The cab of a 1:50 crane model has open windows in its sides, front and roof, and all of them need clear panes. Above the floor of its seat insert, the cab's inside is 27.8 mm high; it measures 31.1 x 13.6 mm at the floor and 24.5 x 13.1 mm at the ceiling, with the rear wall leaning forward by 0.5 mm and the front sloping back. The insert's seat and console, 10 mm wide in the middle, reach 26.1 mm ahead of the rear wall and, at the console, 13 mm up. The console's levers, at most 23.3 mm ahead of that wall, rise to 16 mm, and the seat's backrest to 22.5 mm. The panes are put in from below before the insert, bear no load, and are wanted for 10,000 cabs a year.

Separate panes would each need gluing, with a risk of smears on the clear faces. One cup that fills the cab glazes every window at once, and the floor of the seat insert holds it in, so it needs no glue.

It is moulded in clear polystyrene, which is cheap and clear enough for a part without load.

The outside follows the cab's inside with 0.1 mm of play a side and under the ceiling. Walls and roof are 0.9 mm thick. That leaves over 11 mm between the sides at the floor, enough for the 10 mm insert, and at least 1 mm ahead of the console.

All walls lean inward towards the roof: the front by its own slope, the sides by half a degree. So the cup draws off a plain core, and the open rim stands on the insert's floor.

CAD program (CadQuery, mm):

```python
"""Glazing. A clear cup that stands on the seat's floor

Drawn at its place in the crane: x runs forward and y sideways from the slewing axis,
z up from the ground. The floor of the seat insert is at z = 41.
"""

from math import radians, tan
import cadquery as cq

FINE = 0.5  # draft of guides and deep cores, in degrees
FLOOR_TOP = 39.7
CAB = [(-10.3, FLOOR_TOP), (23.5, FLOOR_TOP), (16.8, 70), (-9.8, 70)]
CAB_Y, CAB_WALL, CAB_FLOOR = (13, 29), 1.2, 41


def lean(height, draft):
    return height * tan(radians(draft))


def slab(outline, y0, y1, draft):
    """A side view drawn out from y0 to y1; both flanks lean in from its lowest point."""
    low, high = min(z for x, z in outline) - 0.1, max(z for x, z in outline) + 0.1
    inset = lean(high - low, draft)
    flanks = (
        cq.Workplane("YZ")
        .polyline([(y0, low), (y1, low), (y1 - inset, high), (y0 + inset, high)])
        .close()
        .extrude(500, both=True)
    )
    return (
        cq.Workplane("XZ", origin=(0, y1, 0))
        .polyline(outline)
        .close()
        .extrude(y1 - y0)
        .intersect(flanks)
    )


def cab_room(inset, z0, z1=CAB[2][1]):
    """What lies inset within the cab's outside, from z0 up to z1 at most."""
    (rear, low), (front, _), (brow, top), (nape, _) = CAB
    z1 = min(z1, top - inset)
    back, ahead = [
        [(a + (b - a) * (z - low) / (top - low) + way * inset, z) for z in (z0, z1)]
        for a, b, way in ((rear, nape, 1), (front, brow, -1))
    ]
    inset += lean(z0 - low, FINE)
    return slab(back + ahead[::-1], CAB_Y[0] + inset, CAB_Y[1] - inset, FINE)


glazing = cab_room(CAB_WALL + 0.1, CAB_FLOOR).cut(cab_room(CAB_WALL + 1, CAB_FLOOR - 1))

result = glazing
```
